- Fixed frame of a side latch on a robotic pool cleaner. A hinged panel swings in it, and the panel's hook carries the debris tub.
- Datum: robot's centre plane (x outward), latch middle (y), floor (z).
- Body: a bay wall at about x 101, with 4.55 mm holes at y ±20, z 80.3. Boss faces look down at x 100.3, y ±59.5, z 68.5, for 2.9 mm screws driven upward. Two ribs at y ±54.3, z 59.5 reach out to x 106.85, 0.2 short of the panel's hinge pins.
- The body's opening is 128 wide, with an arched top at z 85.5.
- Panel: 4.5 mm hinge pins at x 109.3, z 59.5, reaching out to y ±55.7. It is 104 wide at the hinge, reaches up to z 73 and swings 48° outward.
- Load: the tub pulls each pin down with 12.5 N.
- Wet, sunny, opened after every run.
- 200,000 a year, the same part left and right.

The frame must look like part of the body, locate a hinge and take a downward pull. ABS does this in a UV-stabilised grade (plain ABS turns brittle in the sun), injection moulded, with the parting line along the back of the rim where it can't be seen.

Two 4.4 pegs fit the 4.55 holes and set the position. Two lugs, 9 wide and about 2.5 thick, lie under the bosses. The screws' heads bear on them from below and carry the pull. The pins lie 9 further out than the screws, so each lug pries on the inner edge of its 5.8 boss, 2.9 behind the screw, and the screw takes 12.5 × 11.9 / 2.9 = 51 N. A 2.9 thread in ABS holds several hundred. At its hole the lug bends with 12.5 × 9 = 113 N mm, which gives 19 MPa in the 5.8 × 2.5 left there, under half of ABS's yield strength. The lugs' holes run across the mould's pull, so a slide forms them.

The hinge slots are 4.8 high, which leaves the pins 0.3 of play for sand, and they open toward the body. The panel is hung from behind before the frame is fitted, and needs no separate pin. The body's ribs then stand in the slots behind its pins and keep them in. The load rests on the slots' lower sides.

The opening clears the panel by about 0.6, with 1.6 more above it, because the panel's top edge swings inward. The face is 2.2 thick.

The part in CadQuery (millimetres):

```python
"""Latch surround."""

import math
import cadquery as cq

BAY_WALL = 2.3
PART_Z = 57  # parting line of shell and tub
CLEAR_D = 3.2
BOSS_D = 6
BAY_X = 101
BAY_END_X = 96.5
LATCH_HALF, LATCH_TOP, LATCH_CORNER, LATCH_TIP = 64, 85.5, 18, 36
LATCH_BOW, LATCH_LINE = 256, [(111.8, 90), (120, 52), (115.5, 22)]  # radius in plan; x and z in the middle
PANEL_HALF = 52
PANEL_TOP = 73
PANEL_BOTTOM = 25
PANEL_RISE = 1.6
LATCH_ARCH = 520  # radius of the latch's upper edges
HINGE_X = 109.3
HINGE_Z = 59.5
HINGE_D = 4.5
SURROUND_RIM = 5.5
CHEEK_Y = 54.3
LATCH_PEG, PEG_D = (20, 80.3), 4.4  # y and z of the pegs that locate the surround in the bay's wall
LATCH_SCREW, LATCH_PAD_Z, LATCH_LUG_T = (100.3, 59.5), 68.5, 2.6  # driven upward through lugs of the surround


def slope(degrees):
    return math.tan(math.radians(degrees))


def pad(y0, y1, z0, z1, x0, x1, draft=1.0):
    """A drafted block or pocket, at full size at x0."""
    width, height = y1 - y0, z1 - z0
    shrink = 2 * abs(x1 - x0) * slope(draft)
    return (
        cq.Workplane("YZ", origin=(x0, (y0 + y1) / 2, (z0 + z1) / 2))
        .rect(width, height)
        .workplane(offset=x1 - x0)
        .rect(width - shrink, height - shrink)
        .loft(ruled=True)
    )


def latch_notch(grow):
    """Outline of a latch seen from the side: x of the sketch is y, its y is the height."""
    half = LATCH_HALF + grow
    corners = [(-half - 0.6, 20), (half + 0.6, 20), (half - 0.9, 100), (0.9 - half, 100)]
    return (
        cq.Sketch()
        .polygon(corners + corners[:1])
        .push([(0, LATCH_TOP - LATCH_ARCH)])
        .circle(LATCH_ARCH + grow, mode="i")
        .reset()
        .vertices(">Y")
        .fillet(LATCH_CORNER + grow)
    )


def latch_block(grow, x0=96, x1=125):
    """A solid of the latch's outline, grown by so much at x0 and narrowing toward x1."""
    length = x1 - x0
    outer = latch_notch(grow - length * slope(1)).moved(cq.Location(cq.Vector(0, 0, length)))
    return (
        cq.Workplane("YZ", origin=(x0, 0, 0))
        .placeSketch(latch_notch(grow), outer)
        .loft(ruled=True)
    )


def latch_form(proud):
    """All that lies behind the latch's outer face, moved out by so much; x and z as on the robot."""
    centre = LATCH_LINE[1][0] - LATCH_BOW
    line = [(x + proud - centre, z) for x, z in LATCH_LINE]
    return (
        cq.Workplane(cq.Plane((centre, 0, 0), (1, -slope(20), 0), (-slope(20), -1, 0)))
        .spline(line)
        .lineTo(line[2][0], -10)
        .lineTo(LATCH_BOW - 60, -10)
        .lineTo(LATCH_BOW - 60, 120)
        .lineTo(line[0][0], 120)
        .close()
        .revolve(40, (0, 0, 0), (0, 1, 0))
    )


def panel_block(grow, x0=98, x1=125):
    """The latch panel seen from the side: it widens under the tips of the surround."""
    half, flare = PANEL_HALF + grow, LATCH_HALF - PANEL_HALF
    shoulder = PANEL_TOP - LATCH_ARCH + math.sqrt((LATCH_ARCH + grow) ** 2 - half**2)
    tip_y, tip_z = LATCH_HALF - 1 + grow, LATCH_TIP + grow
    return (
        cq.Workplane("YZ", origin=(x0, 0, 0))
        .moveTo(half, shoulder)
        .threePointArc((0, PANEL_TOP + grow), (-half, shoulder))
        .lineTo(-half, LATCH_TIP + flare)
        .radiusArc((-tip_y, tip_z), flare + 2)
        .radiusArc((4 - half, PANEL_BOTTOM - grow), -17)
        .lineTo(half - 4, PANEL_BOTTOM - grow)
        .radiusArc((tip_y, tip_z), -17)
        .radiusArc((half, LATCH_TIP + flare), flare + 2)
        .close()
        .extrude(x1 - x0)
        .edges("|X")
        .edges(">Z")
        .fillet(7 + grow)
    )


# where each peg of a latch meets the drafted wall of its bay
peg_x = BAY_X + (LATCH_PEG[1] - PART_Z + 4) * slope(0.6)

room = latch_block(-1.7).intersect(latch_form(-2.2)).union(latch_form(-SURROUND_RIM))
for side in (1, -1):
    boss_r = (BOSS_D - 0.4) / 2
    peg = (
        cq.Workplane("XY", origin=(peg_x, side * LATCH_PEG[0], LATCH_PEG[1]))
        .polyline([
            (-BAY_WALL, 0),
            (-BAY_WALL, PEG_D / 2 - 0.4),
            (0.4 - BAY_WALL, PEG_D / 2),
            (0, PEG_D / 2),
            (0, boss_r),
            (24, boss_r + 24 * slope(1)),
            (24, 0),
        ])
        .close()
        .revolve(360, (0, 0, 0), (1, 0, 0))
    )
    room = room.cut(peg)
    y = side * LATCH_SCREW[1]  # lugs for its screws
    room = room.cut(pad(y - 4.5, y + 4.5, LATCH_PAD_Z - LATCH_LUG_T + 0.03, LATCH_PAD_Z - 0.05, BAY_END_X + 0.4, 120, draft=-0.6))
    y = side * CHEEK_Y
    room = room.cut(pad(y - 1.1, y + 1.1, HINGE_Z - 8, HINGE_Z + 9, HINGE_X - 4, 120, draft=-1))
# rib through the upper bosses
room = room.cut(pad(6 - PANEL_HALF, PANEL_HALF - 6, LATCH_TOP - 6.6, LATCH_TOP - 5.4, BAY_X + 2.5, 120, draft=-0.6))

panel = panel_block(0.6)
surround = (
    latch_block(0.18)
    .intersect(latch_form(0))
    .cut(room)
    .cut(panel)
    # room for the panel's top to swing in
    .cut(panel.translate((0, 0, PANEL_RISE)).intersect(pad(-70, 70, PART_Z, 90, 98, 125, draft=0)))
    .cut(pad(-70, 70, 10, LATCH_TIP + 1.6, 98, 125, draft=-1))
    # slots for the panel's pins, which the hook holds down on their lower side
    .cut(pad(-CHEEK_Y - 2.5, CHEEK_Y + 2.5, HINGE_Z - HINGE_D / 2, HINGE_Z + HINGE_D / 2 + 0.3, HINGE_X, 98, draft=-1))
)
for side in (1, -1):
    depth = BAY_WALL + 9.5
    surround = surround.cut(
        cq.Workplane(obj=cq.Solid.makeCone(
            PEG_D / 2 - 1,
            PEG_D / 2 - 1 - depth * slope(0.6),
            depth,
            cq.Vector(peg_x - BAY_WALL, side * LATCH_PEG[0], LATCH_PEG[1]),
            cq.Vector(1, 0, 0),
        ))
    )
screws = (
    cq.Workplane("XY", origin=(0, 0, LATCH_PAD_Z - LATCH_LUG_T - 1))
    .pushPoints([(LATCH_SCREW[0], side * LATCH_SCREW[1]) for side in (1, -1)])
    .circle(CLEAR_D / 2)
    .extrude(LATCH_LUG_T + 2)
)
hinge = (
    cq.Workplane("XZ", origin=(HINGE_X, 0, HINGE_Z + 0.15))
    .circle(HINGE_D / 2 + 0.15)
    .extrude(CHEEK_Y + 2.5, both=True)
)
surround = surround.cut(screws).cut(hinge)

result = surround
```
